800 a year, two per robot: a mount that lets a small servo motor slide to tension its belt.

The motor hangs inside the forearm with its face flush with a milled seat. The seat is the floor of a pocket 94 × 46 mm, corner radius 7 mm, centred on the motor. In it are an opening 52 × 44 mm for the motor, and four M4 threads at ±33 mm along the pocket and ±12 mm across. The motor is 40 mm square with a 30 mm spigot, 2.5 mm high, and four M4 threads on a 46 mm circle, 8 mm deep.

The belt pulls along the pocket, with up to 250 N. Its near edge passes 9.8 mm above the seat, and it runs from the motor's pulley out over one end of the mount. Provide at least 2 mm of adjustment each way. The bay is closed and dry.

Everything between seat and belt has to fit in 9.8 mm. An M4 cap head takes 4 mm, so a 3.04 mm plate brings the stack to 7.04 mm and leaves the belt 2.8 mm. The plate is still thicker than the 2.5 mm spigot it locates.

It is a flat laser-cut blank in S235, tumbled and zinc plated, with no machining. The centre hole is 30.2 mm, and four 4.5 mm holes take the motor's screws.

Four slots, 4.5 mm wide and 10.5 mm long overall, let the plate slide 3 mm each way. At 84 × 44 mm it has 5 mm of room at each end of the pocket, so the slots run out first. Across the pocket it has 1 mm each side, but the slots have only 0.25 mm each side of their screws. So the screws, 66 mm apart, guide the plate and keep the motor square within 0.5° while the belt is set.

Friction holds the setting. Four M4 screws at 3 kN and a friction of 0.15 resist 1,800 N, against a belt pull of 250 N.

CAD program (build123d, mm):

```python
"""Wrist motor plate."""

import math
from typing import NamedTuple
from build123d import *

CLEAR = {3: 3.4, 4: 4.5, 5: 5.5, 6: 6.6, 8: 9, 10: 11, 12: 13.5}  # ISO 273 medium


class Servo(NamedTuple):
    frame: float
    pilot: float
    spigot: float
    circle: float
    screw: int
    flange: float
    length: float
    cap: tuple  # encoder cap: diameter, length
    shaft: tuple  # diameter, length from the flange
    key: float  # 0: a flat
    plug: float  # height of the sockets


def polar(r, angle, at=(0, 0)):
    return at[0] + r * math.cos(math.radians(angle)), at[1] + r * math.sin(math.radians(angle))


def grid(us, vs):
    return [(u, v) for v in vs for u in us]


def corners(*points):
    """An outline from its corners (u, v, radius), anticlockwise. An outline is a chain of circles (u, v, r), r negative where it is hollow."""
    chain = []
    for before, (u, v, r), after in zip(points[-1:] + points[:-1], points, points[1:] + points[:1]):
        come, go = math.atan2(v - before[1], u - before[0]), math.atan2(after[1] - v, after[0] - u)
        turn = (go - come + math.pi) % math.tau - math.pi
        r = math.copysign(r, turn)
        chain.append((*polar(r / math.cos(turn / 2), math.degrees(come + turn / 2) + 90, (u, v)), r))
    return chain


def oblong(u0, u1, v0, v1, r):
    return corners((u0, v0, r), (u1, v0, r), (u1, v1, r), (u0, v1, r))


def arcs(outline):
    """Each circle of an outline with the points where the outline comes onto it and leaves it."""
    normals = []
    for a, b in zip(outline, outline[1:] + outline[:1]):
        lean = max(-1, min(1, (a[2] - b[2]) / math.dist(a[:2], b[:2])))
        lean = round(lean) if abs(lean) > 1 - 1e-10 else lean
        normals.append(math.degrees(math.atan2(b[1] - a[1], b[0] - a[0]) - math.acos(lean)))
    spans = []
    for circle, come, go in zip(outline, normals[-1:] + normals[:-1], normals):
        sweep = (go - come) % 360 if circle[2] > 0 else -((come - go) % 360)
        spans.append((circle, *(polar(circle[2], come + sweep * share, circle) for share in (0, 0.5, 1))))
    return spans


WRIST_SERVO = Servo(40, 30, 2.5, 46, 4, 8, 105, (36, 16), (8, 18), 0, 5)  # J5 and J6
MOTOR_PLATE, MOTOR_PLATE_T, MOTOR_PLATE_SLOTS = oblong(-42, 42, -22, 22, 7), 3.04, grid((-33, 33), (-12, 12))
AXES = {"X": Vector(1, 0, 0), "Y": Vector(0, 1, 0), "Z": Vector(0, 0, 1)}
CUT = Mode.SUBTRACT


def point(axis, level, spot=(0, 0)):
    u, v = spot[:2]
    return {"X": Vector(level, u, v), "Y": Vector(u, level, v), "Z": Vector(u, v, level)}[axis]


def sketch(axis, level, outline):
    """The face inside an outline of arcs and tangents."""
    if len(outline) == 1:
        return Face(Wire.make_circle(outline[0][2], Plane(point(axis, level, outline[0]), z_dir=AXES[axis])))
    spans, edges = arcs(outline), []
    for (_, *on), (_, onward, _, _) in zip(spans, spans[1:] + spans[:1]):
        if math.dist(on[0], on[2]) > 1e-5:
            edges.append(Edge.make_three_point_arc(*(point(axis, level, p) for p in on)))
        if math.dist(on[2], onward) > 1e-5:
            edges.append(Edge.make_line(point(axis, level, on[2]), point(axis, level, onward)))
    return Face(Wire(edges))


def motor_plate_blank():
    with BuildSketch() as blank:
        add(sketch("Z", 0, MOTOR_PLATE))
        Circle(WRIST_SERVO.pilot / 2 + 0.1, mode=CUT)
        with PolarLocations(WRIST_SERVO.circle / 2, 4, 45):
            Circle(CLEAR[4] / 2, mode=CUT)
        with Locations(*MOTOR_PLATE_SLOTS):
            SlotCenterToCenter(6, CLEAR[4], mode=CUT)
    return blank.face()


blank = motor_plate_blank()
thickness = MOTOR_PLATE_T

with BuildPart() as piece:
    extrude(blank, thickness, (0, 0, 1))

result = piece.part
```
